A bearing bore at the end of a linear axis needs closing against aluminium chips and oil mist. The bore is 47 mm in diameter, with a 0.5 mm bevel at its mouth, in a flat face.

Measured inward from that face: the bearing's outer face is at 12 mm, and the 20 mm shaft ends at 7 mm. A circlip on the shaft, next to the bearing, sweeps a circle of 27 mm. As the shaft warms, shaft and bearing move outward by 0.3 mm, and nothing may touch them.

There are to be no screws in the face, and service staff should be able to take the closure off and put it back without renewing it. It carries no load. 800 a year.

With no screws allowed, the cap holds by its seal. An O-ring 43 × 2 sits in a groove with a 43.8 mm root. In the 47 mm bore that leaves (47 − 43.8) / 2 = 1.6 mm for a 2 mm cord, a squeeze of 20%, which both seals and grips.

The spigot is 46.9 mm across and 8 mm long, so it ends 4 mm short of the bearing, far more than the 0.3 mm of movement. The shaft does reach 1 mm past the spigot's end, so the cap is hollow: 38 mm bore, 19 mm deep, which clears the circlip's 27 mm too. A 3 mm floor remains.

A 53 mm flange covers the bevelled mouth and stops against the face. The crown is 14 mm high with an R2 edge. Every surface is round about one axis, so it is turned from 6061-T6 bar, then anodised.

CAD program (FreeCAD, mm):

```python
"""Bearing cap.

z = 0 is the face that the flange stops against, and z points outward, so the brief's depths are negative here.
"""

import FreeCAD as App
import Part
from FreeCAD import Vector

LEAD_IN = 0.5  # bevel on the spigot's end
CAP_D, CAP_H, CAP_R = 53, 14, 2
CAP_SPIGOT, CAP_PLAY, CAP_BORE, CAP_FLOOR = 8, 0.1, 38, 3
SEAL_ROOT = 43.8
SEAL_GROOVE_W = 2.65
FLOAT_D = 47

spigot = (FLOAT_D - CAP_PLAY) / 2

cap = Part.makeCylinder(CAP_D / 2, CAP_H)
cap = cap.makeFillet(CAP_R, [e for e in cap.Edges if e.CenterOfMass.z > CAP_H - 0.01])

plug = Part.makeCylinder(spigot, CAP_SPIGOT, Vector(0, 0, -CAP_SPIGOT))
plug = plug.makeChamfer(LEAD_IN, [e for e in plug.Edges if e.CenterOfMass.z < -CAP_SPIGOT + 0.01])
cap = cap.fuse(plug).removeSplitter()

groove_base = Vector(0, 0, -CAP_SPIGOT / 2 - SEAL_GROOVE_W / 2)
groove = Part.makeCylinder(CAP_D / 2, SEAL_GROOVE_W, groove_base)
groove = groove.cut(Part.makeCylinder(SEAL_ROOT / 2, SEAL_GROOVE_W, groove_base))
cap = cap.cut(groove)

bore = Part.makeCylinder(CAP_BORE / 2, CAP_SPIGOT + CAP_H - CAP_FLOOR, Vector(0, 0, -CAP_SPIGOT))
cap = cap.cut(bore)

result = cap.removeSplitter()
Part.show(result)
```
